On the robot's right shoulder, this bracket is turned by the pitch drive and holds the roll drive. The two axes cross at the datum: pitch runs across, roll fore and aft. 100 a year.

The pitch output lies 64 mm toward the body and faces outward. It has a 16 mm pilot, six M4 threads on a 31.5 mm circle with two of them level, and a 3 mm dowel of unhardened steel (ISO 2338, 8 mm long) 15.75 mm below the axis, standing out 4 mm. Screws are class 10.9. The body's shoulder cap ends 52 mm from the datum and leaves a 50 mm hole.

The roll drive's mounting face lies 31 mm ahead and its 82 mm body behind that. Its collar is 59.96 mm across and 5 mm high, with six M4 threads on a 73.5 mm circle, two of them level. The next arm part turns 37.5 mm ahead. Its shelf reaches back under the bracket, 45 mm from the roll axis, with a 4.5 mm fillet in the corner; it swings from 20° inward to 120° outward.

Each drive peaks at 117 N m.

Here one drive has to hang on the side of another, close to the body. The bracket is a boss, a saddle and a ring, milled in one piece from 7075-T6.

The boss is 46 mm across, so it turns in the cap's 50 mm hole with 2 mm all round. At 50 mm from the datum, just outside the cap, it grows into a saddle 48 mm high and 55 mm long. An 83 mm bore for the roll drive leaves 8.5 mm of saddle at its thinnest.

The ring in front is 5 mm thick, to match the drive's collar, and 86 mm across. Its face stays 1.5 mm from the turning arm and its rim 2 mm from the arm's shelf, but its front edge passes the fillet between them with only 0.6 mm.

The six output screws clamp 9 mm of metal. Their counterbores open into the drive's bore, so they are tightened before the roll drive goes in. At about 5.8 kN each and a friction of 0.15 they hold 6 × 5.8 × 0.15 × 15.75 = 82 N m. The dowel has to take the rest of the 117: 35 N m, or 2.2 kN at 15.75 mm, which is about 310 MPa of shear in a 3 mm pin. The drive's unhardened dowel can yield at that; a hardened one bears twice as much. So the drive's designer is asked to press in a hardened dowel of the same size, ISO 8734 3 x 8, and the bracket is fitted only to a drive that has it. The bracket's hole, 3 mm across and 4.5 mm deep, suits it.

The part in CadQuery (millimetres):

```python
"""Shoulder bracket right."""

import math
import cadquery as cq

SHOULDER_X = 272
CLEARANCE = {4: 4.5}  # ISO 273
SUNK_HEAD_D, CAP_HEAD_D = 8.96, 7  # M4

# the arm drive
DRIVE_D, NOSE = 82, 5
BEARING_OUTSIDE = 65
SEAL_D, PILOT_D, DOWEL_D = 56, 16, 3
OUTPUT = (6, 4, 31.5)  # screws, thread, circle
MOUNT = (6, 4)  # screws, thread

PITCH_FACE_X = 208
SHOULDER_BOSS_D, SADDLE_X, SADDLE_Z, ROLL_SEAT_Y, ARM_RING_R = 46, -50, 24, -31, 43
SHOULDER_OUTPUT_X = PITCH_FACE_X - SHOULDER_X
GRIP, SINK = 9, 30  # of the output screws: under their heads, and the counterbores over them


def make_shoulder_bracket_left():
    """A saddle on the pitch drive's output, with the ring that holds the roll drive."""
    front = ROLL_SEAT_Y - NOSE

    saddle = (
        cq.Workplane("XY")
        .box(-35 - SADDLE_X, SADDLE_Z - ROLL_SEAT_Y, 2 * SADDLE_Z, centered=False)
        .translate((SADDLE_X, ROLL_SEAT_Y, -SADDLE_Z))
        .cut(cq.Workplane("XZ").circle((DRIVE_D + 1) / 2).extrude(100, both=True))
    )

    # the ring's plate runs tangentially out to the saddle's corners
    angle = math.atan2(SADDLE_Z, SADDLE_X) - math.acos(ARM_RING_R / math.hypot(SADDLE_X, SADDLE_Z))
    u, v = ARM_RING_R * math.cos(angle), ARM_RING_R * math.sin(angle)
    ring = (
        cq.Workplane("XZ", origin=(0, ROLL_SEAT_Y, 0))
        .moveTo(SADDLE_X, -SADDLE_Z)
        .lineTo(u, -v)
        .threePointArc((ARM_RING_R, 0), (u, v))
        .lineTo(SADDLE_X, SADDLE_Z)
        .close()
        .extrude(NOSE)
    )
    boss = (
        cq.Workplane("YZ", origin=(SHOULDER_OUTPUT_X, 0, 0))
        .circle(SHOULDER_BOSS_D / 2)
        .extrude(SADDLE_X - SHOULDER_OUTPUT_X)
    )
    bracket = saddle.union(ring).union(boss)

    # The pilot bore and countersunk holes that take a drive's housing.
    count, d = MOUNT
    roll_seat = cq.Workplane("XZ", origin=(0, front, 0))
    bracket = (
        bracket.copyWorkplane(roll_seat)
        .pushPoints([(0, 0)])
        .hole(SEAL_D + 4)
        .copyWorkplane(roll_seat)
        .polarArray((DRIVE_D + BEARING_OUTSIDE) / 4, 0, 360, count)
        .cskHole(CLEARANCE[d], SUNK_HEAD_D, 90)
    )

    # The pilot bore, dowel hole and screw holes that fit a drive's output flange.
    count, d, circle = OUTPUT
    inside = cq.Workplane("YZ", origin=(SHOULDER_OUTPUT_X + GRIP + SINK, 0, 0))
    return (
        bracket.copyWorkplane(inside)
        .pushPoints([(0, 0)])
        .hole(PILOT_D)
        .copyWorkplane(inside)
        .polarArray(circle / 2, 0, 360, count)
        .cboreHole(CLEARANCE[d], math.ceil(CAP_HEAD_D + 0.5), SINK)
        .copyWorkplane(cq.Workplane("ZY", origin=(SHOULDER_OUTPUT_X, 0, 0)))
        .pushPoints([(-circle / 2, 0)])
        .hole(DOWEL_D, DOWEL_D + 1.5)
    )


part = make_shoulder_bracket_left()

result = part.mirror("YZ")
```
